- Dose-setting wheel for a hand-held repeating pipette. The thumb turns it from the front. It must turn the sleeve below it and click at five settings, 72° apart.
- Heights are above the handle's top rim; radii are from the wheel's axis.
- Sleeve: 20.3 mm outside diameter, top end at 4.7 mm. It has a 0.45 mm bead round it at 1.7 to 1.9 mm, and a slot 3.2 mm wide and 3 mm deep in its end. At setting 1 the slot is in line with the click's ball; each further setting is a turn of 72° anticlockwise, seen from above.
- Fixed hub through the middle: 15 mm diameter.
- Click: a 3 mm ball at 14.7 mm radius, its centre 0.6 mm below the rim at each setting. Its spring (2.3 N/mm, compressed 1.2 mm) lifts it with 2.8 N.
- Cover, open in front: ceiling at 6.5 mm; inside radius 16.6 mm at the rim and 14.5 mm under the ceiling. A window in line with the click's ball shows the wheel's top from 10 to 14 mm radius, for the setting number.
- Torque: 10 to 150 N·mm.
- 4 to 40 °C, wiped with isopropanol. 15,000 a year.

Five firm clicks and a positive drive to the sleeve are the task. Injection-moulded acetal slides well on the hub and can spring over the sleeve's bead.

The snap wall is about 1.4 mm thick and stretches by up to 0.45 / 10.17 = 4.4%, less what the sleeve gives. A channel 4.3 mm deep separates it from the outer rim, so it can move. The mould part that forms this channel draws off first, which frees the wall to strip off the core.

A 3 mm wide dog fills the sleeve's slot with 0.1 mm each side. At 150 N·mm it carries 150 / 9.6 = 16 N, under 2 MPa on its 3 × 3 mm root.

The five cones are 0.53 mm deep with 30° flanks. The ball leaves the flank when it is 0.3 mm down, at 2.8 + 0.3 × 2.3 = 3.5 N, so a click needs 3.5 × tan 30° × 14.7 = 30 N·mm before friction.

Forty flutes give the thumb grip. Each cone lies midway between two flutes; in line, they would cut into each other. Between the flutes, the flat top reaches 14 mm radius, the window's outer edge.

On a plain top, the window would show a blank. So the top has the digits 1 to 5, 2.5 mm high and sunk 0.3 mm, at 12 mm radius and 72° apart: 1 above the dog, the others following clockwise, seen from above. Their tops point outward and end at 13.3 mm radius; digits 3 mm high would reach the flutes, which cut in to 13.5 mm.

The rim's foot is at 16.2 mm radius, 0.4 mm from the cover. The wheel has 0.2 mm of play to each side on the hub, so a foot at 16.5 mm, with only 0.1 mm to the cover, would rub when the thumb pressed it.

The part in CadQuery (millimetres):

```python
"""Volume wheel, upright about Z; the handle's top rim is at Z = 165."""

import math
import cadquery as cq

DRAFT = 0.5
SLOPE = math.tan(math.radians(DRAFT))
RUN = 0.2
RING, WHEEL_RING, SEAT = 0.3, 0.45, 3
SHELF_TOP = 101.5
HUB_D = 15
WHEEL_Z, WHEEL_TOP, WHEEL_R, WHEEL_TOP_R, RIBS = 165.4, 171.1, 16.2, 14, 40
PITCH = 1
TEETH = 49
RESERVE = 1
FILLS = [RESERVE + TEETH // setting * setting * PITCH for setting in range(1, 6)]
CLICK = 360 / len(FILLS)
SLEEVE_R = 9.6
SLEEVE_BORE_R = 8.5
SLEEVE_TOP = 169.7
SLEEVE_TOP_R = SLEEVE_R + (SLEEVE_TOP - SEAT - SHELF_TOP) * SLOPE
DOG_W = 3
BALL_D = 3
DIMPLE = 0.5
DETENT_R = 14.7
DIMPLE_FLANK = 30
DETENT_Z = WHEEL_Z + DIMPLE - BALL_D / 2
NUMBER_Y = 12
DIGIT_W, DIGIT_H, DIGIT_LINE, DIGIT_DEPTH = 1.5, 2.5, 0.4, 0.3
# Strokes of the digits 1 to 5: left, right, low and high end, from the digit's middle (0) to its edges (-1 and 1)
DIGITS = [
    [(0, 0, -1, 1)],
    [(-1, 1, 1, 1), (1, 1, 0, 1), (-1, 1, 0, 0), (-1, -1, -1, 0), (-1, 1, -1, -1)],
    [(-1, 1, 1, 1), (-1, 1, 0, 0), (-1, 1, -1, -1), (1, 1, -1, 1)],
    [(-1, -1, 0, 1), (-1, 1, 0, 0), (1, 1, -1, 1)],
    [(-1, 1, 1, 1), (-1, -1, 0, 1), (-1, 1, 0, 0), (1, 1, -1, 0), (-1, 1, -1, -1)],
]


def block(x, y, z):
    """A box between limits; a single number is a width about the axis."""
    spans = [v if isinstance(v, tuple) else (-v / 2, v / 2) for v in (x, y, z)]
    centre = tuple(sum(s) / 2 for s in spans)
    return cq.Workplane("XY").box(*(abs(b - a) for a, b in spans)).translate(centre)


def turned(*points):
    """A solid of revolution about Z from (radius, z) points."""
    return cq.Workplane("XZ").polyline(points).close().revolve(360, (0, 0, 0), (0, 1, 0))


def snap_ring(r, z, height=RING, lead=1):
    """A bead on radius r with its crest at z, or its groove; the long slope leads in, the short one holds"""
    root, hold = r - math.copysign(0.3, height), z - abs(height) * lead
    return turned((root, hold), (r, hold), (r + height, z), (r + height, z + 0.2 * lead), (r, z + 1.1 * lead), (root, z + 1.1 * lead))


seat, lean = SLEEVE_TOP_R, math.degrees(math.atan2(WHEEL_R - WHEEL_TOP_R, WHEEL_TOP - WHEEL_Z))
wheel = turned((HUB_D / 2 + RUN, WHEEL_TOP), (WHEEL_TOP_R, WHEEL_TOP), (WHEEL_R, WHEEL_Z), (13.2, WHEEL_Z), (13, SLEEVE_TOP), (11.7, SLEEVE_TOP),
               (11.5, WHEEL_Z), (seat + RING, WHEEL_Z), (seat, WHEEL_Z + 0.4), (seat, SLEEVE_TOP), (HUB_D / 2 + RUN, SLEEVE_TOP))
wheel = wheel.cut(snap_ring(seat, SLEEVE_TOP - SEAT, WHEEL_RING))

flute = cq.Workplane("XY").cylinder(15, 0.65).rotate((0, 0, 0), (0, 1, 0), -lean).translate((0, 0, WHEEL_Z))
flutes = cq.Workplane("XY").polarArray(WHEEL_R + 0.2, CLICK / 16, 360, RIBS).eachpoint(flute.val())
wheel = wheel.cut(flutes)
wheel = wheel.union(block(DOG_W, (SLEEVE_BORE_R + 0.5, seat + 0.6), (SLEEVE_TOP - SEAT, SLEEVE_TOP)))

# A shallow cone for each setting
flank = math.radians(DIMPLE_FLANK)
apex = DETENT_Z + BALL_D / 2 / math.cos(flank)
dimple = turned((0, WHEEL_Z), ((apex - WHEEL_Z) / math.tan(flank), WHEEL_Z), (0.2 / math.tan(flank), apex - 0.2), (0, apex - 0.2))
dimples = cq.Workplane("XY").polarArray(DETENT_R, 90, 360, len(FILLS)).eachpoint(dimple.val())
wheel = wheel.cut(dimples)

# A sunk digit for each setting, clockwise from the one above the dog
across, up, half = (DIGIT_W - DIGIT_LINE) / 2, (DIGIT_H - DIGIT_LINE) / 2, DIGIT_LINE / 2
for i, strokes in enumerate(DIGITS):
    for left, right, low, high in strokes:
        stroke = block((left * across - half, right * across + half), (NUMBER_Y + low * up - half, NUMBER_Y + high * up + half),
                       (WHEEL_TOP - DIGIT_DEPTH, WHEEL_TOP + 1))
        wheel = wheel.cut(stroke.rotate((0, 0, 0), (0, 0, 1), -CLICK * i))

result = wheel
```
